This piece lets a dropped pin stop a robot joint's motor shaft.

- It rides loose on a 40 mm shaft, clamped between two friction rings, 41 mm inside and 52 mm outside. They pass 3.5 N m before slipping.
- The pin stands parallel to the shaft on a 41 mm radius. Lifted, its 5 mm stem passes through this piece's plane and must not touch. Dropped, a 12 mm collar, 3 mm high, fills the plane and has to catch.
- Along the shaft there is 3 mm between the pin's bush and the lifted collar.
- Top speed 2,420 rpm. The collar needs up to 4.8 ms of free way to sink 2 mm.
- The joint turns 121 times slower than the shaft, and may move 0.8° at most before the pin catches.
- In a fault it is caught at full speed.
- Dry, 5 to 45 °C in the room, warmer inside. 2,000 a year.

Number of spokes is the main choice. Four give at most 90 / 121 = 0.74° of movement at the joint. Collar and spoke together block about 19° of each quarter turn, so 71° stay free, which pass in 4.9 ms at top speed. Five spokes would leave 3.7 ms, too short for the pin. Three would let the joint move 0.99°.

The tips end at a 38 mm radius. That clears the lifted pin's stem by 0.5 mm and still reaches 3 mm into the collar's path.

Caught at speed, the star's own spin has to go somewhere. I keep it light and springy: 2 mm spring steel, a ring 52 mm across under the facings, and spokes that taper from 7 to 3 mm. Fillets of 8 mm at the roots spread the bending.

The bore is 40.3 mm, so the star turns freely when the facings slip. A flat outline in hardened strip is laser work and needs no heat treatment afterwards.

The model, in CadQuery:

```python
"""Shoulder brake ratchet. A light star whose ring and spokes spring. Caught at full speed, its own spin (0.36 J at the shoulder) strikes the pin with under 2 kN."""

import math
import cadquery as cq

RATCHET_THICK = 2
SPOKE_ROOT, SPOKE_END, RATCHET_RING = 7, 3, 6

# Round sizes are radii.
journal = 20
tip = 38  # of the ratchet
spokes = 4

ring = journal + RATCHET_RING
spoke = [(journal, SPOKE_ROOT / 2), (ring - 1, SPOKE_ROOT / 2), (tip, SPOKE_END / 2)]
arm = cq.Workplane("XY").polyline([(x, -y) for x, y in spoke] + spoke[::-1]).close().extrude(RATCHET_THICK)

ratchet = cq.Workplane("XY").circle(ring).extrude(RATCHET_THICK)
for k in range(spokes):
    ratchet = ratchet.union(arm.rotate((0, 0, 0), (0, 0, 1), k * 360 / spokes))

ratchet = (
    ratchet
    .edges("|Z").filter(lambda e: math.hypot(e.Center().x, e.Center().y) < ring + 1)
    .fillet(round(0.7 * (tip - ring)))
    .edges("|Z").filter(lambda e: math.hypot(e.Center().x, e.Center().y) > tip)
    .fillet(1)
)

bore = cq.Workplane("XY").circle(journal + 0.15).extrude(RATCHET_THICK)
result = ratchet.cut(bore)
```
